Front wall of a polypropylene cabinet, 1050 mm wide, from 685 to 1865 mm above ground. It carries the doors and holds spilt acid up to 802.

Sheets meeting its back: 10 mm sides and roof at the edges, 25 mm floor at the bottom, 15 mm deck (top at 1305), 10 mm midline divider above.

Openings (width x height; centre from midline, height):
- controls 330 x 430; 320 left, 1610
- sample 450 x 430; 240 right, 1610
- couplings 840 x 325; 0, 1094.5; plus hose notches of radius 100 at 258 either side, 892

Instruments of 66, 76, 44 and 44 diameter: 70 left, at 1770, 1651, 1550, 1450.

Flush 10 mm doors, under 3 kg, hang on ten 5 mm hinge leaves: outer sides, heights 1465/1755, 992/1197, notches 900; each with two M4 x 14 screws, 25 apart, 11.5 from the opening. 60 yearly.

One 10 mm PP sheet makes the whole front. PP withstands the acid and welds to the sheets behind, and a single piece has no seam across the sump. The notches end at 792 mm, so 82 mm of solid sheet stands above the floor's top; a frame behind them must add the last 10 mm of sill.

The thickness equals that of the doors, which lets them lie flush. The hinge screws reach 9 mm into it, so their 20 holes are tapped M4 straight into the panel.

The back has 2 mm deep grooves for deck and divider, and rebates along the sides and top. The grooves have 0.6 mm of play, and all locate their sheets for welding. 8 mm of panel remains in front of them.

All openings are routed in the same setting as the grooves, with the panel face down, so doors and inner walls line up. Instrument holes are 0.5 mm larger than the bodies.

The model, in build123d:

```python
"""Front panel, drawn lying flat: x runs to the right from the midline, y is the height above ground, the outer face lies on z = 0 and the back on z = -10."""

from types import SimpleNamespace as Sizes
from build123d import *

WIDTH, DEPTH, TOP = 1050, 790, 1865
SHEET = 10  # PP panels and doors
BOARD = 12  # PP plates that carry couplers and valves
CUTTER_R = 5  # inside corners of routed sheet
STAND_H = 685
INNER_W = WIDTH - 2 * SHEET
DADO, DADO_PLAY = 2, 0.6  # depth and side play of the grooves and rebates that locate the sheets for welding
SHELL_H, SHELL_MID = TOP - STAND_H, (TOP + STAND_H) / 2
FLOOR_T, FLOOR_DROP, FALL = 25, 7.5, 0.02  # the floor falls from front and back to a gutter
FLOOR_Z = STAND_H + FLOOR_T
BULKHEAD_Y = 260
DECK_Z, DECK_T = 1305, 15
GUTTER_W = 28
PIPE_Y, PORT_H = 410, 30  # plane of the pipework, and its height over the valve board
VALVE_BOARD_Y = PIPE_Y - PORT_H
G1 = (33.249, 2.309)
GAP = 2
CONTROL = Sizes(at=(-320, 1610), w=330, h=430, r=15, side=-1, hinges=(-145, 145), latches=[(130, 0, 0)], switch=None)
SAMPLE = Sizes(at=(240, 1610), w=450, h=430, r=15, side=1, hinges=(-145, 145), latches=[(-190, 0, 180)], switch=(-150, 215, 90))
LEFT = Sizes(at=(0, 1094.5), w=840, h=325, r=30, side=-1, hinges=(-102.5, 102.5), latches=[], switch=(-90, 162.5, 90))
RIGHT = Sizes(**{**vars(LEFT), "side": 1, "latches": [(25, 140.5, 90), (25, -140.5, 270)], "switch": (90, 162.5, 90)})
NOTCH_X, NOTCH_Z, NOTCH_R = 258, 892, 100
COVERS = [Sizes(at=(s * NOTCH_X, NOTCH_Z), w=2 * NOTCH_R, side=s, hinges=(8,), latches=[(-s * 78, 18, 90 + 90 * s)], switch=None) for s in (-1, 1)]
HINGE_PITCH = 25
STRIP_MID = -70
SUCTION_Z, STOP_Z, GAUGE_ZS = 1770, 1651, (1550, 1450)
BIG_GAUGE = Sizes(bezel=74, face=52, body=66, depth=40)
SMALL_GAUGE = Sizes(bezel=52, face=32, body=44, depth=30)
CUP_D = 76
COUPLER_SHELF_R = 78
INCH = Sizes(d=25.4, wall=1.6, bend=100, thread=G1, thread_l=15, nut=42, rise=45, grip=22, gap=65, push=30)
MANIFOLD_X = (-312, -25)
BOTTLE_AT = (SAMPLE.at[0], 150)
SHELF_Z = 1420
GUIDE_Z = 1600
SHELF_W = 80
GUIDE_W = 30
GUN_X = 40
HOLSTER_Z = 1190
HOLSTER_W = 56
HOLSTER_LIP = 3
RACK_AT = (190, 1170)
RACK_W = 130
LEAK_AT = (420, 450)
LEAK_SHELF_Z = 740
LEAK_SHELF_W = 80
LINE_SHELF_AT = (MANIFOLD_X[1] + INCH.rise + INCH.gap / 2, 935)
LINE_SHELF_W = 32


def floor_z(y):
    """Height of the floor's falling top."""
    return min(FLOOR_Z, FLOOR_Z - FLOOR_DROP + FALL * max(abs(y - PIPE_Y) - GUTTER_W / 2, 0))


def level_edge(z, w=WIDTH, middle=0, thickness=SHEET):
    """What the edge of a level sheet spans on a wall; z is its top."""
    return (middle - w / 2, middle + w / 2), (z - thickness, z)


WALL_YS, DIVIDER_XS, UPRIGHT = [(BULKHEAD_Y, BULKHEAD_Y + SHEET), (VALVE_BOARD_Y - BOARD, VALVE_BOARD_Y)], (-SHEET / 2, SHEET / 2), (STAND_H, TOP)
RIM_EDGES = [((INNER_W / 2, WIDTH / 2), UPRIGHT), level_edge(TOP), ((-WIDTH / 2, -INNER_W / 2), UPRIGHT)]
ROOM_EDGES = [level_edge(DECK_Z, thickness=DECK_T), (DIVIDER_XS, (DECK_Z, TOP))]
DADOES = {
    "front": RIM_EDGES + ROOM_EDGES,
    "back": RIM_EDGES,
    "side": [level_edge(DECK_Z, BULKHEAD_Y, BULKHEAD_Y / 2, DECK_T), level_edge(TOP, DEPTH, DEPTH / 2)] + [(ys, (floor_z(ys[0]), TOP)) for ys in WALL_YS],
    "roof": [((-WIDTH / 2, WIDTH / 2), ys) for ys in WALL_YS] + [(DIVIDER_XS, (0, BULKHEAD_Y))],
    "deck": [(DIVIDER_XS, (0, BULKHEAD_Y + SHEET))],
    "bulkhead": ROOM_EDGES + [level_edge(SHELF_Z, SHELF_W, BOTTLE_AT[0]), level_edge(GUIDE_Z, GUIDE_W, BOTTLE_AT[0])],
    "coupler plate": [level_edge(HOLSTER_Z + HOLSTER_LIP, HOLSTER_W, GUN_X), level_edge(RACK_AT[1], RACK_W, RACK_AT[0])],
    "pad": [level_edge(COUPLER_SHELF_R, LINE_SHELF_W)[::-1]],
    "valve board": [level_edge(LEAK_SHELF_Z, LEAK_SHELF_W, LEAK_AT[0]), level_edge(LINE_SHELF_AT[1], LINE_SHELF_W, LINE_SHELF_AT[0])],
}
CUT = Mode.SUBTRACT
HERE = ((0, 0),)
UP = (0, 0, 1)


def rod(d, start, end, at=HERE, mode=Mode.ADD, plane=Plane.XY):
    """Round bosses or holes between two heights over a plane."""
    with BuildSketch(plane.offset(start)) as section:
        with Locations(*at):
            Circle(d / 2)
    extrude(section.sketch, end - start, dir=plane.z_dir, mode=mode)


def slab(w, h, start, end, at=HERE, r=0, mode=Mode.ADD, plane=Plane.XY):
    """Rectangular pads or pockets with corner radius r."""
    with BuildSketch(plane.offset(start)) as section:
        with Locations(*at):
            RectangleRounded(w, h, r) if r else Rectangle(w, h)
    extrude(section.sketch, end - start, dir=plane.z_dir, mode=mode)


def frame(origin, z, x):
    return Location(Plane(origin, x_dir=x, z_dir=z))


def front(at, y=0):
    return frame((at[0], y, at[1]), (0, -1, 0), (1, 0, 0))


def spot(place, x=0, y=0, z=0):
    return [round(v, 3) for v in (place * Pos(x, y, z)).position]


def on_panel(place, points):
    """Where a part's holes fall on the upright panel that carries it."""
    return [tuple(spot(place, *p)[::2]) for p in points]


def hinge_places(door):
    return [Pos(door.side * (door.w - GAP) / 2, up) * Rot(0, 0, 90 + 90 * door.side) for up in door.hinges]


def hinge_holes(door, leaf):
    """Screws of the fixed (-1) or the moving (1) leaves."""
    return [tuple(spot(p, leaf * HINGE_PITCH / 2, s * HINGE_PITCH / 2)[:2]) for p in hinge_places(door) for s in (-1, 1)]


def opening(door, grow=0):
    with BuildSketch() as outline:
        RectangleRounded(door.w + 2 * grow, door.h + 2 * grow, door.r + grow)
    return outline.sketch


def dado(u, v):
    """The groove for a sheet's edge that spans u and v; its round ends lie beyond that edge."""
    w, h = u[1] - u[0], v[1] - v[0]
    with BuildSketch() as slot:
        with Locations((sum(u) / 2, sum(v) / 2)):
            SlotCenterToCenter(max(w, h), min(w, h) + DADO_PLAY, rotation=90 * (h > w))
    return slot.sketch


def dadoes(panel, face=0):
    """Cuts a panel's grooves into its top, or into its underside if that face is named."""
    for u, v in DADOES[panel]:
        extrude(Pos(0, 0, face) * dado(u, v), DADO if face else -DADO, dir=UP, mode=CUT)


def notched_opening(door, grow=0):
    """The coupling chamber's opening with its two hose notches."""
    sill = -door.h / 2 - grow
    with BuildSketch() as outline:
        add(opening(door, grow))
        with Locations(*[(s * NOTCH_X, NOTCH_Z - door.at[1]) for s in (-1, 1)]):
            Circle(NOTCH_R + grow)
            Rectangle(2 * (NOTCH_R + grow), NOTCH_R, align=(Align.CENTER, Align.MIN))
        fillet([v for v in outline.vertices() if abs(v.Y - sill) < 0.01 and abs(v.X) < door.w / 2 - door.r - 1], CUTTER_R)
    return outline.sketch


with BuildPart() as panel:
    slab(WIDTH, SHELL_H, -SHEET, 0, [(0, SHELL_MID)])
    dadoes("front", -SHEET)
    for door, outline in ((CONTROL, opening), (SAMPLE, opening), (LEFT, notched_opening)):
        extrude(Pos(*door.at) * outline(door), -SHEET, mode=CUT)
    for door in (CONTROL, SAMPLE, LEFT, RIGHT, *COVERS):
        rod(4, -SHEET, 0, on_panel(front(door.at), hinge_holes(door, -1)), CUT)
    rod(BIG_GAUGE.body + 0.5, -SHEET, 0, [(STRIP_MID, SUCTION_Z)], CUT)
    rod(CUP_D + 0.5, -SHEET, 0, [(STRIP_MID, STOP_Z)], CUT)
    rod(SMALL_GAUGE.body + 0.5, -SHEET, 0, [(STRIP_MID, z) for z in GAUGE_ZS], CUT)

result = panel.part
```
